This is the upper half of a chair's sliding armrest, a closed flat box at least 200 mm long and 42 wide, and it takes 750 N on the last 100 mm at either end. Heights are from the box's underside and lengths from its middle at mid-travel: inside lies a fixed head, 179 × 38.4 mm, between 3 and 6 mm, with two bearers 10 mm wide, 13 either side of the centreline, that reach from 48 behind to 58 ahead and up to 8.2; a sprung hump, 12 mm wide with a 4.7 mm radius, stands 1 mm behind the middle and up to 8.4. The box slides 20 mm each way, must click at 10 mm steps, and is closed by a lower half that meets this one at 6 mm and whose floor has a slot 23 mm wide for the head's neck; 60,000 a year.

Pushed fully back, the pad overhangs its bearers by 87 mm, which bends it with about 28 N·m. This half alone has a section modulus of some 70 mm³ and would see about 400 MPa. Joined all round to a 3 mm floor, the 12 mm box sees about 46 MPa, even with a slot in that floor. So the joint matters most.

I mould it in PP-GF30 and weld the halves ultrasonically. A groove all round, 4.3 mm deep with a lead-in, takes the other half's tongue and its melt. The pad is 230 × 48 mm with a 3.5 mm roof, whose underside at 8.5 runs 0.3 above the bearers. The top edge is rounded to 2.5 mm for the forearm.

Under the roof a rib 4 mm wide has five notches, 1 mm deep and 10 apart. They press the hump down by 0.5.

The part in FreeCAD (millimetres):

```python
"""Arm pad."""

import FreeCAD as App
import Part
from FreeCAD import Vector
from math import radians, tan

PLAY = 0.1
FLOAT = 0.5
PAD_L, PAD_T, PAD_R, PAD_SEAM, PAD_EDGE = 230, 12, 14, 6, 2.5
PAD_W, PAD_WALL, PAD_ROOF, PAD_STEP = 48, 4.5, 3.5, 2
WELD_TIGHT, WELD_LEAD, WELD_DEPTH, FLASH_TRAP = 0.3, 0.5, 3, 0.8  # shear joint: interference a flank, lead-in, collapse, and room for the melt
PAD_X = 22
PAD_UP = 15
HEAD_T = 3
TRAVEL = 40
RETAINER_T = 3
LEAF_T = 0.7
LEAF_R = 4
HUMP = 3.2
LEAF_X = 21
LEAF_SUNK = 1.5
NOTCHES, NOTCH_DEPTH, PRELOAD = 5, 1, 0.5


def slope(angle):
    return tan(radians(angle))


PAD_ROOM = (PAD_L - 2 * PAD_WALL, PAD_W - 2 * PAD_WALL, PAD_R - PAD_WALL)
HEAD_Z = PAD_UP + RETAINER_T  # the leaf spring lifts the pad until its retainer meets the head
HEAD_TOP = HEAD_Z + HEAD_T
LEAF_Z = HEAD_TOP - LEAF_SUNK


def oval(z, w, t, r, x=0):
    dx, dy = w / 2 - r, t / 2 - r
    corners = [(dx, dy, 0), (-dx, dy, 90), (-dx, -dy, 180), (dx, -dy, 270)]
    arcs = [
        Part.makeCircle(r, Vector(x + cx, cy, z), Vector(0, 0, 1), angle, angle + 90)
        for cx, cy, angle in corners
    ]
    edges = []
    for arc, following in zip(arcs, arcs[1:] + arcs[:1]):
        edges += [arc, Part.makeLine(arc.Vertexes[-1].Point, following.Vertexes[0].Point)]
    return Part.Wire(edges)


def tapered(z, w, t, r, length, draft=0.5, x=0):
    """A rounded bar that narrows away from the plane; it widens if the draft is negative."""
    less = 2 * abs(length) * slope(draft)
    outlines = [oval(z, w, t, r, x), oval(z + length, w - less, t - less, r - less / 2, x)]
    return Part.makeLoft(outlines, True, True)


def pad_half(height):
    """The outside of one half of the pad, from the seam up or down."""
    up = 1 if height > 0 else -1
    # Height above the seam and inset of the outline: the seam's chamfer, then the drafted side
    sections = [
        (0, FLOAT),
        (up * FLOAT, FLOAT * slope(1)),
        (height, abs(height) * slope(1)),
    ]
    outlines = [
        oval(PAD_SEAM + z, PAD_L - 2 * inset, PAD_W - 2 * inset, PAD_R - inset)
        for z, inset in sections
    ]
    half = Part.makeLoft(outlines, True, True)
    rim = [e for e in half.Edges if abs(e.CenterOfMass.z - PAD_SEAM - height) < 1e-4]
    return half.makeFillet(PAD_EDGE, rim)


def round_room(z, out, height, draft):
    """The outline of the room inside the pad, moved out by so much."""
    length, width, r = PAD_ROOM
    return tapered(z, length + 2 * out, width + 2 * out, r + out, height, draft)


def pad_hollow():
    """The room under the pad's roof, with a groove all round for the retainer's tongue."""
    z = PAD_T - PAD_ROOF
    roof = round_room(z, WELD_TIGHT + (z - RETAINER_T) * slope(1), PAD_ROOF, -1)
    return round_room(PAD_SEAM, PAD_STEP, WELD_LEAD + WELD_DEPTH + FLASH_TRAP, 1).cut(roof)


roof = PAD_T - PAD_ROOF
notch_r, notch_top = LEAF_R + LEAF_T, LEAF_Z + LEAF_T + HUMP - PRELOAD - PAD_UP

# A notched rib meets the leaf spring
rib = tapered(roof, TRAVEL + 14, 4, 0.6, notch_top - NOTCH_DEPTH - roof, 1, x=LEAF_X - PAD_X)
pitch = TRAVEL / (NOTCHES - 1)
first_x = LEAF_X - PAD_X - TRAVEL / 2
notches = [
    Part.makeCylinder(notch_r, 6, Vector(first_x + i * pitch, -3, notch_top - notch_r), Vector(0, 1, 0))
    for i in range(NOTCHES)
]

result = (
    pad_half(PAD_T - PAD_SEAM)
    .cut(pad_hollow())
    .cut(round_room(PAD_SEAM, PAD_STEP + WELD_TIGHT + PLAY, WELD_LEAD, 1))  # the lead-in locates the tongue for welding
    .fuse(rib)
    .cut(notches)
    .removeSplitter()
)
Part.show(result)
```
